- Purpose: keep two loose rotor blades on their posts, and come off when a blade is replaced.
- All heights are from the top faces of the posts.
- Posts: two, 3 mm across and 15.8 mm apart, each with a 1.1 mm hole 3.8 mm deep.
- Blade eyes: 7.4 mm across and 2.2 mm thick, on posts 2.4 mm high. They must stay free to swing.
- Rotor shaft: ends midway between the posts, 0.1 mm below their tops.
- When the arm folds, part of the drone's body passes 3.2 mm above the posts, and the arm can rise by 0.7 mm on the way.
- Each blade lifts up to 0.25 N and pulls its post outward with 9.4 N, at 6,200 rpm.
- A small screwdriver is the only tool.
- 400,000 a year.

Only 2.5 mm of height remains once the arm's rise is taken off, so this is a flat bridge. It is 1.2 mm thick and 7.2 mm wide, nearly as wide as the blade eyes, and sits on both post tops. Tightening therefore clamps the posts and not the blades, which keep their 0.2 mm of play. The bridge also ties the posts together against the outward pull.

Two 1.4 mm tapping screws pass through 1.6 mm holes into the posts. A ring 0.9 mm high surrounds each head. The head stands slightly above its ring and tops out near 2.4 mm, still inside the limit.

The underside is plain and flat, which clears the shaft's end and gives the mould a simple parting face. The material is ABS; there is no press fit here that would call for nylon. A low raised strip with a curved groove decorates the top.

CAD program (CadQuery, mm):

```python
"""Hub clip."""

import math
import cadquery as cq

SMALL, LARGE = 1.4, 1.7  # tapping screws
CLEAR = {SMALL: 1.6, LARGE: 1.9}
HEAD_ROOM = {SMALL: 3.0, LARGE: 3.6}
PIVOT_R = 7.9
HUB_WIDE = 7.2
CLIP_THICK, RING_D, RING_HIGH = 1.2, 5.2, 0.9

PIVOTS = [(PIVOT_R, 0), (-PIVOT_R, 0)]


def polar(r, angle):
    return 2.4 + r * math.cos(math.radians(angle)), r * math.sin(math.radians(angle))


def make_hub_clip():
    clip = (
        cq.Workplane("XY")
        .slot2D(2 * PIVOT_R + HUB_WIDE, HUB_WIDE)
        .extrude(CLIP_THICK)
        .faces(">Z")
        .edges()
        .chamfer(0.4)
    )

    top = cq.Workplane("XY", origin=(0, 0, CLIP_THICK))
    inner, outer = 3.4 - 0.5, 3.4 + 0.5
    # the arc slot runs out through both sides of the bar
    slot = (
        top.moveTo(*polar(outer, 115))
        .threePointArc(polar(outer, 180), polar(outer, 245))
        .lineTo(*polar(inner, 245))
        .threePointArc(polar(inner, 180), polar(inner, 115))
        .close()
        .extrude(0.4)
    )
    bar = top.rect(2 * PIVOT_R, RING_D - 0.4).extrude(0.4).cut(slot)
    rings = top.pushPoints(PIVOTS).circle(RING_D / 2).extrude(RING_HIGH)

    return (
        clip.union(bar)
        .union(rings)
        .copyWorkplane(cq.Workplane("XY", origin=(0, 0, CLIP_THICK + RING_HIGH)))
        .pushPoints(PIVOTS)
        .cboreHole(CLEAR[SMALL], HEAD_ROOM[SMALL], RING_HIGH)
    )


result = make_hub_clip()
```
